On a mower, the alternator sits 36 mm below the petrol tank. A cover between them must keep its heat from the tank and spilt fuel off the alternator, without stopping its cooling air.

Sizes are from the alternator's axis and the plate on which it stands; x is rearward.
- The alternator is 114 mm across and 58 mm high. Its ears reach 89 mm to each side. It swings up to 5 mm forward and 13 mm back to tension its belt, and 18 mm forward only to change it.
- Its draw screw and lug reach 72 mm back.
- The tank's underside is 94 mm up. Its front seam ends 50 mm ahead of the axis.
- The engine stands 70 mm ahead of the axis.
- Threaded M6 fixings are at x = 5 and 55, 117 mm to each side.
- A tank post stands 135 mm to the right.
- A round hatch, 170 mm across and 2 mm thick, has its centre at x = -118, 155 mm to the right.

It must come off with ordinary spanners for belt work. Yearly need: 300.

Spilt fuel falls from above and cooling air can flow lengthwise, so the cover is a tunnel with a roof and two sides, open at both ends.

I fold it from 2 mm S235, laser cut, with four bends. Steel stands the heat and petrol. The roof is 74 mm high, which leaves 14 mm of air over the alternator and 20 mm under the tank. The sides stand 102 mm out and clear the ears.

It runs from 48 mm ahead of the axis to 77 mm behind, so the draw screw is covered too. That alone would leave 9 mm of the alternator's front edge bare, or 14 mm at the front of its working swing, and petrol that drips off the tank's front seam could land on it. So the roof has a flat tongue at the front, 100 mm wide about the axis and reaching 66 mm ahead of it. That covers the alternator in work and stays 4 mm clear of the engine. Higher up, the engine's shroud overhangs the tongue, to 52 mm ahead of the axis, so the hood is drawn back 18 mm before it is lifted off. The tank comes off first, as the hood can rise only 20 mm beneath it.

Feet 26 mm wide take the four M6 bolts and end 7 mm short of the tank post. The front right foot would land on the hatch, so the first 18 mm is cut away, 6 mm high. The same cut on the left keeps the part symmetrical.

The part in build123d (millimetres):

```python
"""Alternator hood. Keeps the alternator's heat from the tank, and spilt petrol from the alternator; open at both ends for air"""

from build123d import *

SIDES = (-1, 1)  # left, right
LOW = (Align.CENTER, Align.CENTER, Align.MIN)
CLEAR = {3: 3.4, 4: 4.5, 5: 5.5, 6: 6.6, 8: 9, 10: 10.5, 12: 12.5}  # clearance holes
THIN = 2
HOOD_X, HOOD_Y, HOOD_H, HOOD_FOOT, HOOD_BOLTS = (-48, 77), 102, 74, 26, [(x, s * 117) for x in (5, 55) for s in SIDES]  # about the alternator
HOOD_NOTCH = (18, 6)  # clears the right belt hatch
HOOD_TONGUE = (66, 100)  # reach ahead of the axis, and width: covers the alternator's front edge


def holes(d, points, z0, z1):
    """Holes along z."""
    with Locations(*[(x, y, z0) for x, y in points]):
        Cylinder(d / 2, z1 - z0, align=LOW, mode=Mode.SUBTRACT)


def block(x, y, z, r=0, mode=Mode.ADD):
    """A block between the limits x, y and z, with its edges rounded by r."""
    solid = Solid.make_box(x[1] - x[0], y[1] - y[0], z[1] - z[0], Plane((x[0], y[0], z[0])))
    add(solid.fillet(r, solid.edges()) if r else solid, mode=mode)


def outline(points, plane=Plane.XY):
    """A face through the points; a third number rounds that corner."""
    with BuildSketch(plane) as sketch:
        with BuildLine():
            Polyline(*[p[:2] for p in points], close=True)
        make_face()
        for p in points:
            if len(p) > 2:
                fillet(sketch.vertices().sort_by_distance((*p[:2], 0))[0], p[2])
    return sketch.sketch


def bent(points, t, plane, r=None):
    """The section of sheet t thick that runs through the points, bent with an inside radius r (t if left out)."""
    ways = [(Vector(b) - Vector(a)).normalized() for a, b in zip(points, points[1:])]
    r, faces = r or t, []
    for side in (1, -1):
        faces.append([])
        for p, u, v in zip(points, ways[:1] + ways, ways + ways[-1:]):
            shift = Vector(-u.Y - v.Y, u.X + v.X) * (side * t / 2 / (1 + u.dot(v)))
            turn = u.cross(v).Z * side
            faces[-1].append((p[0] + shift.X, p[1] + shift.Y, *([r if turn > 0 else r + t] if abs(turn) > 1e-6 else [])))
    return outline(faces[0] + faces[1][::-1], plane)


half = [(HOOD_Y + HOOD_FOOT, THIN / 2), (HOOD_Y, THIN / 2), (HOOD_Y, HOOD_H - THIN / 2)]
with BuildPart() as part:
    extrude(bent(half + [(-y, z) for y, z in half[::-1]], THIN, Plane.YZ.offset(HOOD_X[0])), HOOD_X[1] - HOOD_X[0], dir=(1, 0, 0))
    block((-HOOD_TONGUE[0], HOOD_X[0]), (-HOOD_TONGUE[1] / 2, HOOD_TONGUE[1] / 2), (HOOD_H - THIN, HOOD_H))
    block((HOOD_X[0], HOOD_X[0] + HOOD_NOTCH[0]), (-HOOD_Y - HOOD_FOOT, HOOD_Y + HOOD_FOOT), (0, HOOD_NOTCH[1]), mode=Mode.SUBTRACT)
    holes(CLEAR[6], HOOD_BOLTS, 0, THIN)

result = part.part
```
